- Closes the big end of a connecting rod round a crankpin in a water pump. Each pump has three; 18,000 a year.
- Datum: the crankpin's axis. The pin is 29.95 mm in diameter and 20 mm long between webs, with rounded undercuts at both ends. Their radius is 1.5 mm; they sink 0.4 mm below the pin's surface and rise 1.1 mm above it at the webs.
- The rod's joint face passes through the axis. It has M5 threads 20.5 mm to each side. Its outer shoulders are 48.98 mm apart and drop back 2.3 mm.
- The pumping force of 5.1 kN presses on the rod's half. The cap sees only the return pull from inertia and seal drag; allow 300 N.
- Speed up to 1,500 rpm. Oil stands level with the crankshaft's axis and is splashed about.
- Room: 32 mm to each side of the pin and 32 mm behind it.

The load is light, so accuracy of the joint matters more than strength. The cap is die-cast in A380, milled on the joint, then bored to 30 mm together with its rod. The two stay a pair from then on. Unmarked, a cap would fit any of the rods, and either way round. A bore only 0.03 mm off the middle of the ears would then put the halves 0.06 mm out of line, more than the pin's 0.05 mm of clearance. So before the two are parted, both are engraved with the same two-digit pair number, 3 mm high, on the flat sides of adjoining lugs. The cap goes back with the two numbers next to each other, and the three pairs in a pump have different numbers. The rod's designer is asked to put the number on the rod's drawing as well.

Two ears reach 2 mm past the joint and embrace the rod's shoulders. They are 49.00 mm apart on 48.98 mm, so the cap returns to the position in which it was bored. The screws have 5.3 mm holes and only clamp. Their lugs are 10 mm thick, with 9 mm spot faces for the heads.

The shell round the pin is 5 mm thick and 19.6 mm wide, which leaves 0.4 mm of side play. Chamfers of 1.2 mm keep its edges off the pin's rounded ends, which rise 1.1 mm. With 0.8 mm, the cap's edge would rub on them at the end of the side play, about 0.03 mm before its face meets the web. With 1.2 mm it clears them by 0.1 mm, even when the cap is pulled against the pin, and the face meets the web first. The rod's half needs the same chamfers, or its own edge rubs; its designer is asked for 1.2 mm there too. A 3.5 mm hole through the crown lets in oil when the cap dips, on the side that carries no pumping load.

The model, in OpenSCAD:

```openscad
// Rod cap.

$fn = 96;
eps = 0.01;

LEAD_IN = 1.2; // the crankpin's fillets rise 1.1
PIN_D = 30;
ROD_W = 19.6;
ROD_SCREW = 20.5;
CAP_LUG = 10;
// a step in the joint centres the cap on its rod
STEP_W = 49;
STEP_H = 2;
OIL_HOLE = 3.5;
DRAFT = 2.6;

// A pair of rounded pads at +y and -y, drafted up and down from the mid plane.
module drafted_pads(x, y, length, width) {
    height = 4.8;
    fillet = 1;
    for (side = [-1, 1])
        translate([x, side * y, 0])
            hull()
                for (i = [-1, 1], j = [-1, 1], m = [0, 1])
                    translate([i * (length / 2 - fillet), j * (width / 2 - fillet), 0])
                        mirror([0, 0, m])
                            cylinder(h = height, r1 = fillet, r2 = fillet - height * tan(DRAFT));
}

// Half of the big end, towards +X, with its two screw lugs.
module big_end_casting(lug) {
    bore = PIN_D / 2;
    outside = PIN_D / 2 + 5;
    top = ROD_W / 2;
    rotate([0, 0, -90])
        rotate_extrude(angle = 180)
            polygon([
                [bore, -(top - LEAD_IN)],
                [bore + LEAD_IN, -top],
                [outside - top * tan(DRAFT), -top],
                [outside, 0],
                [outside - top * tan(DRAFT), top],
                [bore + LEAD_IN, top], // chamfer that clears the crankpin's fillets
                [bore, top - LEAD_IN]
            ]);
    drafted_pads((lug - 0.1) / 2, ROD_SCREW, lug + 1.3, 10);
}

module cap_casting() {
    big_end_casting(CAP_LUG);
    // ears that embrace the rod
    drafted_pads((CAP_LUG - STEP_H) / 2 - 1, STEP_W / 2 + 1.25, CAP_LUG + STEP_H - 2, 4);
}

module step() {
    translate([-2 * STEP_H, -STEP_W / 2, -ROD_W])
        cube([2 * STEP_H, STEP_W, 2 * ROD_W]);
}

// dips into the sump, on the side that carries no load
module oil_hole() {
    rotate([0, 90, 0])
        cylinder(h = PIN_D, d = OIL_HOLE);
}

module screw_holes() {
    for (y = [-ROD_SCREW, ROD_SCREW])
        translate([-eps, y, 0])
            rotate([0, 90, 0])
                cylinder(h = CAP_LUG + 2 * eps, d = 5.3);
}

module screw_seats() {
    for (y = [-ROD_SCREW, ROD_SCREW])
        translate([CAP_LUG, y, 0])
            rotate([0, 90, 0])
                cylinder(h = PIN_D - CAP_LUG, d = 9);
}

// not drawn: the pair number, engraved on the flat side of one lug after boring
difference() {
    cap_casting();
    step();
    oil_hole();
    screw_holes();
    screw_seats();
}
```
